Both long sides of our mini servo need a label for its name and data, so that is 20,000 a year for 10,000 servos.

Each side is an anodised metal face, 23 mm long and 27 mm high, flat but for the 1 mm radius of the upright corners at its ends. It is made of three stacked pieces, with flush seams at 8 and 19 mm above the floor; the label may run across them. The bottom edge has a 0.25 mm chamfer.

The servo drops through a tray opening 12.5 mm wide, and its body is 12 mm wide. The tray's top face comes to 20.1 mm above the floor, and the label should end below that. Fingers and the tray's edge will rub it. Dry use, some grease.

With a label on both sides, the opening leaves 0.25 mm for each, sliding room included. A 0.1 mm film uses less than half of that and leaves 0.15 mm a side.

PET film resists grease and rubbing and lies flat across the seams. With its own adhesive it needs no other fixing. It is die cut from printed sheet or roll, which suits a plain outline.

The size is 10.2×17 mm. The height fits between the bottom chamfer and the tray's top face, with about 2.8 mm to spare for placing it by hand. The width takes less than half of the 23 mm face.

Corners of 0.8 mm radius give the tray's edge no sharp point to lift as the servo slides in.

The model, in build123d:

```python
"""Label, drawn lying flat: the origin is at its middle, its height runs along Y, and z = 0 is the adhesive side."""

from build123d import *

LABEL_T = 0.1
LABEL_W = 10.2
LABEL_H = 17
LABEL_R = 0.8
length = LABEL_W
width = LABEL_H
radius = LABEL_R
thickness = LABEL_T

with BuildPart() as part:
    with BuildSketch():
        RectangleRounded(length, width, radius)
    extrude(amount=thickness)

result = part.part
```
